- Datum: the top face of a pipette's thumbwheel, z upward.
- The part carries the upper stop of the plunger rod. A service technician turns it from above with a pin tool to trim the stroke.
- Thumbwheel: thread M10 × 0.75 from z 0 to −5.8; a 9.1 mm ring groove to −7.2; then an 8 mm bore down to a steel face at −9.5.
- Rubber ring in that groove, 7.5 × 1 mm, which must brake the part.
- Rod: 3 mm, with a 4.3 mm collar that rises from below. It must stop at z −7.5, adjustable by 1.2 mm both ways.
- A bought steel washer, 6 × 3.2 × 0.5 mm, takes the collar's blow, about 450 N when the button is let go.
- The part mustn't stand above the wheel at mid-adjustment.
- 50,000 a year.

Acetal moulded over the washer makes thread, nose and stop in one shot, with no loose washer to lose. The washer rests on 20 mm² of plastic, so 450 N gives 22 MPa. A lip below it, open 4.9 mm and more for the collar, keeps it captive.

The part is 8.3 mm high and lies flush with the wheel at mid-adjustment. Its thread zone is 4.6 mm long in a 5.8 mm thread, which leaves the 1.2 mm downward. At that point the nose just reaches the steel face. At 0.75 mm pitch, 1.2 mm takes 1.6 turns.

The 7.5 mm nose leaves the rubber ring 0.8 mm for its 1 mm cord. That squeeze of 20% is the brake.

Six blind holes, 1.2 mm across and 2 mm deep, take the pin tool. They draw straight out of the mould. The 3.2 mm bore clears the rod.

The part in build123d (millimetres):

```python
"""Calibration screw. A steel washer moulded into its nose is the rod's upper stop.

Here z 0 is the nose's lower end, which lies 8.3 mm below the wheel's top face at mid-adjustment.
"""

from build123d import *

CAL_D = 10
CAL_H = 8.3
CAL_NOSE = 7.5
CAL_NOSE_L = 3.7
COLLAR_D = 4.3
STOP_WASHER_D = 6
STOP_LIP = 0.8
WASHER_BORE = 3.2
WASHER_T = 0.5


def outline(*corners, plane=Plane.XZ):
    """A sketch through corners (u, v), or (u, v, radius) where it is rounded."""
    with BuildSketch(plane) as sketch:
        Polygon(*[c[:2] for c in corners], align=None)
        for u, v, radius in (c for c in corners if len(c) > 2):
            fillet(sketch.vertices().sort_by_distance((u, v, 0))[0], radius)
    return sketch.sketch


r, nose, bore, rim, mouth = CAL_D / 2, CAL_NOSE / 2, WASHER_BORE / 2, STOP_WASHER_D / 2, COLLAR_D / 2 + 0.3
with BuildPart() as screw:
    revolve(outline((bore, STOP_LIP + WASHER_T), (rim, STOP_LIP + WASHER_T), (rim, STOP_LIP), (mouth, STOP_LIP), (mouth + 0.1, 0),
                    (nose - 0.2, 0), (nose, 0.3), (nose, CAL_NOSE_L), (r - 0.4, CAL_NOSE_L), (r, CAL_NOSE_L + 0.4), (r, CAL_H), (bore, CAL_H)))
    with Locations((0, 0, CAL_H)), PolarLocations(3.1, 6):
        Hole(0.6, 2)

result = screw.part
```
